When a hirer slides the camera's pillar out along its rail, it must come back to the same place. This part is the fixed half of a small clamp that marks that place; the pillar's foot pushes against it with perhaps 50 N.

Take the middle of the rail's top as datum, x across, z up. The rail is 38 wide. Its sides drop 1.5 from the top, then run inward at 45 degrees for 3. There, at z -4.5, a ledge steps out to the full 38 again, and the clamp must stay above it. Our part grips the -x side. A loose jaw grips the +x side and meets our part at x 14.5, where it rocks on a heel at z 4.3 to 5.2. An M2.5x16 screw draws the two together along x at z 2.6, with its head at x 24.

The clamp may take 10 mm of the rail's length. Dusty, outdoors, 600 a year.

It has to hook one flank, bridge the rail and give the screw a thread. I mill it in 6061-T6, 8 mm along the rail, and anodise it black.

The hook is a 45 degree face that matches the rail's flank. Its lip reaches in to x -17, 2 mm under the rail's edge, so the clamp can't lift off while it is tight. Outside the flank there is still 3.5 mm of metal at the level of the rail's top, out to x -24.

The bridge lies on the rail and is 5.2 mm high. That leaves 1.35 mm above and below the M2.5 thread, which sits in its middle. The thread is 8 mm deep. The screw ends at x 8, so 6.5 mm of it engages, and it doesn't bottom before the jaw is tight.

The outer corners are rounded to R2, for hands.

The model, in CadQuery:

```python
"""Lower stop."""

import math
import cadquery as cq

PITCH = 0.45
CORE = 2.05
POINT_ANGLE = 140
RUN_OUT = 2
THREAD_LEAD = 0.2
ARCA = 38
RAIL_LAND = 1.5
LIP_BOTTOM = -4
RAIL_LIP_TIP = 17
RAIL_FLANK = ARCA / 2 + RAIL_LAND  # where the dovetail's flank would meet the rail's top
STOP_WIDTH = 8
STOP_TOP = 5.2
STOP_OUTER = -24
STOP_INNER = 14.5
STOP_RADIUS = 2
STOP_TAP_D, STOP_TAP_DEPTH = 2.5, 8


def point_of(d, angle=POINT_ANGLE):
    return d / 2 / math.tan(math.radians(angle / 2))


r, core = STOP_TAP_D / 2, CORE / 2
floor = STOP_TAP_DEPTH + RUN_OUT * PITCH

tapped = (
    cq.Workplane("XY", origin=(STOP_INNER, 0, STOP_TOP / 2))
    .polyline([
        (0, 0),
        (0, r + THREAD_LEAD),
        (-THREAD_LEAD, r),
        (-STOP_TAP_DEPTH, r),
        (-STOP_TAP_DEPTH, core),
        (-floor, core),
        (-floor - point_of(CORE), 0),
    ])
    .close()
    .revolve(360, (0, 0, 0), (1, 0, 0))
)

stop = (
    cq.Workplane("XZ")
    .polyline([
        (STOP_INNER, 0),
        (-RAIL_FLANK, 0),
        (-RAIL_LIP_TIP, RAIL_LIP_TIP - RAIL_FLANK),
        (-RAIL_LIP_TIP, LIP_BOTTOM),
        (STOP_OUTER, LIP_BOTTOM),
        (STOP_OUTER, STOP_TOP),
        (STOP_INNER, STOP_TOP),
    ])
    .close()
    .extrude(STOP_WIDTH / 2, both=True)
    .edges("|Z and <X")
    .fillet(STOP_RADIUS)
    .cut(tapped)
)

result = stop
```
